A robot arm's power and encoder cables enter at the back of its cast base, through two heavy-duty sockets. A battery board behind them is changed every few years. This part carries the sockets and closes the base.

Positions are from the centre of the opening.

- Cover an opening 152 wide and 80 high, in a face 183 wide and 120 high.
- Use the base's M5 threads at ±83 across, ±40 up, and at 0, ±48.
- Carry two sockets at ±55 across. Each needs a 35 × 62 window and four M4 screws on 32 × 83, entered from outside; its flange is 43 × 93, and the cable's hood that plugs into it is 58 wide over the levers.
- Let the 44 × 76 board out between the sockets while both stay in place. A separate hatch, 54 wide, covers that way and shares the threads at 0, ±48.
- Offer an earth point on the inner side.
- Indoor welding shop, IP40; 300 a year.

The part is flat and full of openings, so it is laser-cut from S235 plate, then drilled and tapped. It measures 182 × 112 mm, which covers the opening by at least 15 mm all round.

The thickness is 5 mm because the sockets' M4 screws go straight into it: that gives six turns of thread, and no nuts that could fall into the base. The flange and its gasket take 5.8 mm of each M4 × 10 screw, and 4.2 mm enters the plate. Longer screws must not be used: these sit 41.5 mm up and down, where the base's rim lies behind the plate, and an M4 × 12 would come out by 1.2 mm and push the plate off its face.

Between the two socket windows is a 47 × 79 mm opening. The board passes it with 1.5 mm to spare on each side. The hatch lies over its edges, and the hatch's two screws run on through 5.5 mm holes into the base. With both cables plugged in, their hoods leave 52 mm between them, so the power cable, on the left seen from outside, must be unplugged before the 54 mm hatch comes out; the hatch then moves 1 mm to that side to pass the other hood. The emergency stop is pressed first, which takes the 220 V off this cable, and stays pressed until the cable is back in. The controller stays on and the encoder cable stays in, as they alone keep the encoders' turn count while the battery is out.

The M4 earth thread sits at −30.5 mm across, to the left seen from outside, and 24 up, in the strip between the board's opening and one socket window, where a ring terminal can be reached from inside.

The model, in CadQuery:

```python
"""Socket plate."""

import cadquery as cq


def corners(wide, high, x=0, y=0):
    return [(x + i * wide / 2, y + j * high / 2) for i, j in ((-1, -1), (1, -1), (1, 1), (-1, 1))]


clearance = 5.5  # M5
tap = 4  # M4

socket_plate_thick = 5
socket_places = [(x, 0) for x in (-55, 55)]  # the hoods are 58 over their levers
plate_bolts = corners(166, 80)
hatch_bolts = [(0, -48), (0, 48)]
socket_bolts = [p for x, y in socket_places for p in corners(32, 83, x, y)]  # size 10B bulkhead housing, with its gasket
plate_earth = [(-30.5, 24)]

socket_windows = (
    cq.Workplane("XY")
    .pushPoints(socket_places)
    .box(35, 62, socket_plate_thick, centered=(True, True, False))
    .edges("|Z")
    .fillet(2)
)
middle_window = (
    cq.Workplane("XY")
    .box(47, 79, socket_plate_thick, centered=(True, True, False))
    .edges("|Z")
    .fillet(2)
)

result = (
    cq.Workplane("XY")
    .box(182, 112, socket_plate_thick, centered=(True, True, False))
    .edges("|Z")
    .fillet(5)
    .cut(socket_windows)
    .cut(middle_window)
    .faces(">Z")
    .workplane(origin=(0, 0, socket_plate_thick))
    .tag("top")
    .pushPoints(plate_bolts + hatch_bolts)
    .hole(clearance)
    .workplaneFromTagged("top")
    .pushPoints(socket_bolts + plate_earth)
    .hole(tap)
)
```
